- Two of these centre a helicopter's blade spindle in its hub and let it tilt.
- Each sits in a blind seat in the hub, 18 mm across and 11 mm deep, with a 13 mm hole in its floor.
- The steel spindle, 10 mm across, passes through it.
- A steel washer, 16 mm across, closes the open end. It stands 11.5 mm from the seat's floor.
- Motion: 3° of tilt each way.
- Load: about 450 N sideways in hover and 1 kN at peak torque. The hole in the floor catches the spindle after 1.5 mm.
- Bearing grease, crop spray, 0 to 40 °C.
- Must be replaceable by hand. 600 a year.

Grease from the bearings next door rules out natural rubber, so I use NBR. A plain thick sleeve does the job, pressed in a two-part mould with a core pin.

It must have no play, or the rotor would shake. The bore is therefore 9.7 mm on a 10 mm spindle. The length is 12 mm, which the washer squeezes to 11.5. The outside is 18 mm, the size of the seat, so it still goes in by thumb. A 0.8 mm chamfer on the leading end helps.

About 4 mm of rubber is left all round to work in as the spindle tilts. The weak point is peak torque. 1 kN on 10 × 11.5 mm is nearly 9 MPa, high for rubber even when it is boxed in on nearly all sides. Stiffness and life at that load have to be tested, and I treat the damper as a wear part.

CAD program (FreeCAD, mm):

```python
"""Damper."""

import FreeCAD as App
import Part
from FreeCAD import Vector

DAMPER_D = 18
DAMPER_L = 12
DAMPER_BORE = 9.7


def half_section(outside, bore=0):
    """The face that a turned piece is revolved from; bore is a diameter or a list like outside."""
    inside = bore if isinstance(bore, list) else [(bore, outside[0][1]), (bore, outside[-1][1])]
    points = [Vector(d / 2, 0, z) for d, z in outside + inside[::-1]]
    return Part.Face(Part.makePolygon(points + points[:1]))


damper = half_section(
    [(DAMPER_D - 1.6, 0), (DAMPER_D, 0.8), (DAMPER_D, DAMPER_L)], DAMPER_BORE
).revolve(Vector(0, 0, 0), Vector(0, 0, 1), 360)

result = damper
Part.show(result)
```
